A light bar at the front right of a mobile robot, as seen when facing it, shows its state. Six green LEDs need a cover that spreads their light.

- It fills a pocket in the plastic front. At its floor the pocket is 112 by 25 mm with 3 mm corners, and it is 14 mm deep in the middle.
- The floor faces 25 degrees to the right of straight ahead. The pocket's sides run straight ahead and open by 2 degrees each.
- The front's surface there is bowed at a radius of about 500 mm and leans back about 5 degrees. The cover must follow it and may stand up to 1 mm proud.
- The LED board, 100 by 16 by 1.6 mm, lies on the floor; its screw heads reach 3.3 mm.
- The board draws 0.7 W.
- 120 a year.

Every face of this cover is slanted or bowed, and 120 a year won't pay for a mould, so it is printed in translucent resin. At 0.7 W, heat is no concern.

The outside is the pocket's own shape, 0.1 mm smaller on each side, which leaves a thin gap for glue. Its sides keep the pocket's direction and draft, so it slides in from straight ahead although the floor is turned. The visible face follows the front's bow and stands 0.5 mm proud.

From behind it is hollowed to a box with 2.4 mm side walls. At the floor the hollow is about 106 by 20 mm, so the 100 by 16 board fits inside with 2 mm or more all round. It runs 8 mm forward, clear of the screw heads. In front of it about 7 mm of resin remains in the middle; this blurs the six points into a bar.

The model, in CadQuery:

```python
"""Right lens, drawn at its place on the robot.

The origin is on the ground under the robot's middle; z is up, the front faces -y, and x is to the right as seen when facing it.
"""

import math
import cadquery as cq

SKIRT_PLAN = (460, 495, 31.5, 28, 63, 80, 322)
WAIST_PLAN = (446, 520, 29.5, 28, 63, 80, 317)
LAND = 4  # flat between the bow and the corner
SKIRT_TOP = 73
WAIST_Z = 190
BAR_POD = (214, 103, 112, 25, 14)
DRAFT = 2


def sin(a):
    return math.sin(math.radians(a))


def cos(a):
    return math.cos(math.radians(a))


def walk(start, heading, steps, z):
    """Closed outline at height z of a path of straights (a length) and bends (angle to the left, radius)."""
    x, y = start
    outline = cq.Workplane("XY", origin=(0, 0, z)).moveTo(x, y)
    for step in steps:
        if isinstance(step, tuple):
            angle, radius = step
            cx, cy = x - radius * sin(heading), y + radius * cos(heading)
            middle = heading + angle / 2
            heading += angle
            x, y = cx + radius * sin(heading), cy - radius * cos(heading)
            outline = outline.threePointArc((cx + radius * sin(middle), cy - radius * cos(middle)), (x, y))
        else:
            x, y = x + step * cos(heading), y + step * sin(heading)
            outline = outline.lineTo(x, y)
    return outline.close().val()


def end_path(plan, inset, back):
    """From the left side at y = back round the front to the right side."""
    nose, bow, sweep, corner, facet, shoulder, half = plan
    x = bow * sin(sweep) + LAND * cos(sweep) + corner * (sin(facet) - sin(sweep)) + shoulder * (1 - sin(facet))
    slant = (half - x) / cos(facet)
    y = -nose + bow * (1 - cos(sweep)) + LAND * sin(sweep) + corner * (cos(sweep) - cos(facet)) + slant * sin(facet) + shoulder * cos(facet)
    side = [back - y, (90 - facet, shoulder - inset), slant, (facet - sweep, corner - inset), LAND]
    return (inset - half, back), -90, [*side, (2 * sweep, bow - inset), *side[::-1]]


# the plans list sweep, corner and facet in this order
def ordered(plan):
    nose, bow, corner_sweep, *rest = plan
    return (nose, bow, corner_sweep, *rest)


def on_bow(x, z):
    """The point of the bow's outside at x and z, and the angle that it faces."""
    nose, bow = [a + (b - a) * (z - SKIRT_TOP) / (WAIST_Z - SKIRT_TOP) for a, b in zip(SKIRT_PLAN[:2], WAIST_PLAN)]
    angle = math.degrees(math.asin(x / bow))
    return (x, bow * (1 - cos(angle)) - nose, z), angle


def pod_floor(pod):
    (x, y, z), angle = on_bow(*pod[:2])
    return cq.Plane(
        origin=(x, y + pod[4] / cos(angle), z),
        xDir=(cos(angle), sin(angle), 0),
        normal=(sin(angle), -cos(angle), 0),
    )


def hull(inset, back=60):
    """The robot's front as a solid block, out to the face of its plastic; a negative inset makes it larger."""
    outlines = [walk(*end_path(plan, inset, back), z) for z, plan in ((SKIRT_TOP, SKIRT_PLAN), (WAIST_Z, WAIST_PLAN))]
    return cq.Workplane(obj=cq.Solid.makeLoft(outlines, True))


def pocket(pod, grow, reach=45, sink=0):
    """The room of a pocket, from its floor forward."""
    angle = on_bow(*pod[:2])[1]
    slant = cos(angle)
    mouths = []
    for y in (sink / slant, -reach):
        spread = grow - y * sin(DRAFT)
        w, h = pod[2] / 2 + spread / slant, pod[3] / 2 + spread
        mouth = cq.Sketch().rect(2 * w, 2 * h).vertices().fillet(max(1, 3 + spread))
        mouths.append(mouth.moved(cq.Location(cq.Vector(y * sin(angle), 0, -y * slant))))
    return cq.Workplane(pod_floor(pod)).placeSketch(*mouths).loft()


pod = BAR_POD

bar = pocket(pod, -0.1).intersect(hull(-0.5)).cut(pocket(pod, -2.5, 8, 1))

result = bar
```
